The hollow console at the front of a bench dispenser needs its two ends closed. The same pieces must also hold it to the frame. That makes 400 a year.

Coordinates are back from the console's front, then up from the bench. Its outline runs (0, 52), (0, 92), (38, 130), (53.6, 130), (53.6, 16), (12, 16), (12, 52). Its end has M3 threads at (34.5, 121.5), (4.5, 90), (4.5, 57) and (16.5, 20). The frame's bulkhead ends in the same plane, with M4 threads at (46.5, 43) and (46.5, 103).

Someone will hit the stop switch with a palm: take 150 N, all on the nearer end. Hands and sleeves pass here, and the surface gets wiped with solvent.

Both neighbours end in one plane, so a flat sheet can join them. I laser-cut it from 2 mm 5052-H32, break its edges and anodise it; there is no bend and no tool to pay for.

The outline follows the console's exactly, so no edge stands out to catch a sleeve. The two front corners of the slope have 3 mm radii. A square laser-cut edge can still cut a hand, so the sheet's own edges are broken by 0.5 mm all round, before anodising. Both faces get it, for each lies outside at one end of the console. On the inner face it leaves a groove 0.5 mm wide along the joint, open to the cloth.

Four 3.4 mm holes take the console's M3 screws and two 4.5 mm holes the bulkhead's M4 screws. The stop switch sits in the middle of the slope and is pushed square to it, so the 150 N passes 7.4 mm from the middle of the two M4 screws, which are 60 mm apart. Each takes 75 N, and 150 × 7.4 / 60 = 19 N from the twist, at most 94 N together. The sheet bears 94 / (4 × 2) = 12 N/mm², so 2 mm is ample. The holes lie square to the sheet and the outline has no handed feature, so one piece turned over serves both ends.

The part in FreeCAD (millimetres):

```python
"""Nose cheek."""

import FreeCAD as App
import Part
from FreeCAD import Vector

RIGHT = Vector(1, 0, 0)
SIDES = (-1, 1)
CLEAR = {3: 3.4, 4: 4.5, 5: 5.5, 6: 6.6, 8: 9}
FRONT_Y = -370
DECK_Z = 130
DECK_L, DECK_Y = 660, 14  # length and middle of the deck's extrusions
FOOT_H = 16
TRAY_T = 2
FLOOR_Z = FOOT_H + TRAY_T
SEAM = 0.8
BULKHEAD_T = 15
CHEEK_T = 2
EDGE_BREAK = 0.5  # hands pass the laser-cut edges
BULKHEAD_Y = [DECK_Y + s * (DECK_L + BULKHEAD_T) / 2 for s in SIDES]
BULKHEAD_ENDS = (25, 85)  # screws in its ends, above its underside
KNEE_Z, STEP_Z, STEP_IN = 92, 52, 12
SLOPE = DECK_Z - KNEE_Z  # the fascia lies at 45 degrees
NOSE_PORTS = [(34.5, 121.5), (4.5, 90), (4.5, 57), (16.5, 20)]  # behind the front face, above the bench


def plate(points, thickness):
    """A plate across x through the (y, z, radius) corners, centred on x = 0."""
    corners = [Vector(-thickness / 2, y, z) for y, z, r in points]
    solid = Part.Face(Part.makePolygon(corners + corners[:1])).extrude(RIGHT * thickness)
    for y, z, r in points:
        if r:
            corner = Vector(0, y, z)
            solid = solid.makeFillet(r, [e for e in solid.Edges if e.CenterOfMass.distanceToPoint(corner) < 1e-4])
    return solid


def drill(solid, d, points):
    """Holes through the cheek, along x."""
    return solid.cut([Part.makeCylinder(d / 2, CHEEK_T, Vector(-CHEEK_T / 2, y, z), RIGHT) for y, z in points])


def nose_outline():
    lip = DECK_Y - DECK_L / 2 - FRONT_Y - SEAM / 2
    return [
        (lip, DECK_Z, 0),
        (SLOPE, DECK_Z, 3),
        (0, KNEE_Z, 3),
        (0, STEP_Z, 1.5),
        (STEP_IN, STEP_Z, 0.5),
        (STEP_IN, FOOT_H, 1.5),
        (lip, FOOT_H, 0),
    ]


cheek = plate(nose_outline(), CHEEK_T)
for x in (-CHEEK_T / 2, CHEEK_T / 2):  # both faces, for either can lie outside
    cheek = cheek.makeChamfer(EDGE_BREAK, [e for e in cheek.Edges if abs(e.CenterOfMass.x - x) < 1e-4])
cheek = drill(cheek, CLEAR[3], NOSE_PORTS)
cheek = drill(cheek, CLEAR[4], [(BULKHEAD_Y[0] - FRONT_Y, FLOOR_Z + z) for z in BULKHEAD_ENDS])

result = cheek
Part.show(result)
```
